Takes the motor's motion to the second gear of a micro servo. Heights are from the gear's resting face.

- Runs loose on a fixed 1.0 mm steel pin, on a 2.6 mm pad at 0. Round the pad the floor drops 0.4 mm, out to a radius of 2.5 mm.
- Driven by a pinion 5.64 mm away: 9 teeth, module 0.2, 20 degrees, shift +0.5, tip circle 2.34 mm, from -0.15 to 2.05.
- Drives a wheel 6.0 mm away on the other side: 39 teeth, module 0.25, 20 degrees, shift -0.5, tip circle 10.1 mm, from 0.9 to 2.1.
- The next gear on the pin rests on top of this one, at 2.4.
- 6.1 mN m stalled; 5,850 rpm.
- Moulded bores come out up to 0.04 mm small.
- Greased, damp, 0 to 50 °C.
- Quantity: 50,000 a year.

The centres settle the teeth: 47 of module 0.2 for the motor's pinion, with 0.04 mm left for swelling, and 9 of module 0.25 for the next wheel. That wheel passes over this one from 0.9 mm up, so the face is 0.7 mm, which leaves 0.2 mm between them. The small teeth run on up to 2.4 mm and their end carries the next gear.

The pinion's tooth force is 6.1 / 1.125 = 5.4 N. I estimate about 35 MPa at the root, which plain PA6 bears for a short stall, and it runs quietly at 5,850 rpm.

Wheel and pinion are one injection moulding. The bore is 1.045 mm, so it still turns when it comes out 0.04 mm small, and nearly 0.4 mm of rim is left under the pinion's roots. The wheel is too thin for a pit that would hide the gate's stub. I gate it on the flat underside, 1.9 mm off axis, where the floor drops away.

The part in CadQuery (millimetres):

```python
"""First gear, drawn at its working height in the servo: its resting face, the brief's 0, is at z = 15.1."""

from math import acos, cos, degrees, hypot, pi, radians, sin, tan
import cadquery as cq

BREAK = 0.1
FLOOR_TOP = 14.95
PAD_H = 0.15
STAGES = [(0.2, 9, 47), (0.25, 9, 39), (0.4, 7, 23), (0.4, 7, 23)]
FORMS = [(20, 0.5, 1.35, 0.75, 0.25), (20, 0.5, 1.4, 0.7, 0.2), (25, 0.35, 1.25, 0.8, 0.15), (22.5, 0.35, 1.25, 0.7, 0.15)]
BACKLASHES = [0.05, 0.04, 0.02, 0.02]  # more where plain nylon swells, and the output feels it least
FACES, WHEEL_GAPS = [0.7, 1.2, 1.4, 4.0], [0.2, 0.3, 0.2, 0.2]  # each wheel's width and the room over it
RUNNING_PLAY = 0.045
WHEEL_Z = [FLOOR_TOP + PAD_H + sum(FACES[:k]) + sum(WHEEL_GAPS[:k]) for k in range(4)]
WHEEL_TOP = [z + face for z, face in zip(WHEEL_Z, FACES)]
PIN_D = 1.0


def polar(r, angle):
    return (r * cos(radians(angle)), r * sin(radians(angle)))


def involute_gear(module, teeth, pressure_angle, shift, addendum, dedendum, backlash, first_tooth):
    """Outline of a spur gear with round roots; first_tooth is the angle of one tooth's middle."""
    alpha = radians(pressure_angle)
    pitch_r = module * teeth / 2
    base_r, tip_r, root_r = pitch_r * cos(alpha), pitch_r + addendum * module, pitch_r - dedendum * module
    thickness = module * (pi / 2 + 2 * shift * tan(alpha)) - backlash / 2
    base_half = thickness / (2 * pitch_r) + tan(alpha) - alpha
    # The root's circle touches both flanks; where that would be under the base circle, it undercuts them from there.
    root_round = 0.0
    for _ in range(20):
        roll = acos(min(base_r / (root_r + root_round), 1))
        root_round = base_r * (pi / teeth - base_half + tan(roll) - roll)
    foot_r = hypot(base_r, max(base_r * tan(roll) - root_round, 0))
    radii = [foot_r + (tip_r - foot_r) * f for f in (0, 0.1, 0.35, 0.65, 1)]
    rolls = [acos(min(base_r / r, 1)) for r in radii]
    halves = [degrees(base_half - tan(a) + a) for a in rolls]
    step = 360 / teeth
    outline = cq.Workplane("XY").moveTo(*polar(foot_r, first_tooth - halves[0]))
    for k in range(teeth):
        middle = first_tooth + k * step
        rising = [polar(r, middle - half) for r, half in zip(radii, halves)]
        falling = [polar(r, middle + half) for r, half in zip(radii, halves)][::-1]
        outline = (
            outline.spline(rising[1:], includeCurrent=True)
            .threePointArc(polar(tip_r, middle), falling[0])
            .spline(falling[1:], includeCurrent=True)
            .threePointArc(polar(root_r, middle + step / 2), polar(foot_r, middle + step - halves[0]))
        )
    return outline.close()


def pinion_outline(stage, toward):
    """A stage's pinion, with a tooth toward its wheel."""
    module, teeth, _ = STAGES[stage]
    angle, shift, addendum, mate_addendum, clearance = FORMS[stage]
    return involute_gear(module, teeth, angle, shift, addendum, mate_addendum + clearance, BACKLASHES[stage], toward)


def wheel_outline(stage, toward):
    """A stage's wheel, with a gap toward its pinion."""
    module, _, teeth = STAGES[stage]
    angle, shift, mate_addendum, addendum, clearance = FORMS[stage]
    return involute_gear(module, teeth, angle, -shift, addendum, mate_addendum + clearance, BACKLASHES[stage], toward + 180 / teeth)


stage = 0
wheel_toward = 180
pinion_toward = 0
top = WHEEL_Z[2]
axle_d = PIN_D

bore_r = (axle_d + RUNNING_PLAY) / 2
wheel = wheel_outline(stage, wheel_toward).extrude(FACES[stage]).translate((0, 0, WHEEL_Z[stage]))
pinion = (
    pinion_outline(stage + 1, pinion_toward)
    .extrude(top - WHEEL_TOP[stage])
    .translate((0, 0, WHEEL_TOP[stage]))
)
bore = cq.Workplane("XY", origin=(0, 0, WHEEL_Z[stage])).circle(bore_r).extrude(top - WHEEL_Z[stage])

result = (
    wheel.union(pinion)
    .cut(bore)
    .faces("<Z")
    .edges(cq.selectors.NearestToPointSelector((0, 0, WHEEL_Z[stage])))
    .chamfer(BREAK)
)
```
